Our underwater vehicle must float 0.6 kg light in the sea and in fresh water. The difference between the two is about 0.63 kg, and crews correct it with loose weights inside the dry hull. Please design that weight, as a stack for each of 50 vehicles a year.

The weights go on two M6 screws that stand along the hull, 40 mm to either side of its axis and 52 mm below it. The bore around them has a radius of 82 mm, and everything above the axis belongs to cables. The full stack may be 20 mm long.

We want steps finer than 100 g and at least 700 g in total, carried as low as possible to keep the vehicle upright. A compass works about 200 mm away, and condensation is likely.

Low and compact means dense metal that fills the bottom of the bore. I take 316: it stands damp, and it is practically non-magnetic, which the compass needs.

Each plate is the lower part of a disc of 80 mm radius, cut off 30 mm below the axis. That clears the bore by 2 mm. The area is about 5,300 mm², so 2 mm of thickness weighs 5,300 x 2 x 0.00795 = 84 g. Nine make 756 g in 18 mm, and seven of them, 588 g, cover nearly all of the change from sea to fresh water.

Two 6.6 mm holes drop over the M6 screws. The top corners are rounded to 3 mm for fingers and cables.

A flat outline with two holes is laser work, and the plates are passivated afterwards.

The part in CadQuery (millimetres):

```python
"""Keel plate. A plate weighs 84 g."""

import math

import cadquery as cq

BEND_R = 3
KEEL_R = 80
KEEL_TOP = -30
KEEL_BOLTS = [(-40, -52), (40, -52)]
KEEL_T = 2
THREADS = {3: (0.5, 2.5, 3.4), 4: (0.7, 3.3, 4.5), 5: (0.8, 4.2, 5.5), 6: (1, 5, 6.6)}
CLEAR = {d: row[2] for d, row in THREADS.items()}


def lower_disc(radius, top, thickness):
    """What lies below a height of a disc on the hull's axis."""
    half = math.sqrt(radius**2 - top**2)
    return (
        cq.Workplane("XY")
        .moveTo(-half, top)
        .threePointArc((0, -radius), (half, top))
        .close()
        .extrude(thickness)
        .edges("|Z")
        .fillet(BEND_R)
    )


radius = KEEL_R
top = KEEL_TOP
bolts = KEEL_BOLTS
thickness = KEEL_T

plate = (
    lower_disc(radius, top, thickness)
    .faces(">Z")
    .workplane(origin=(0, 0, 0))
    .pushPoints(bolts)
    .hole(CLEAR[6])
)

result = plate
```
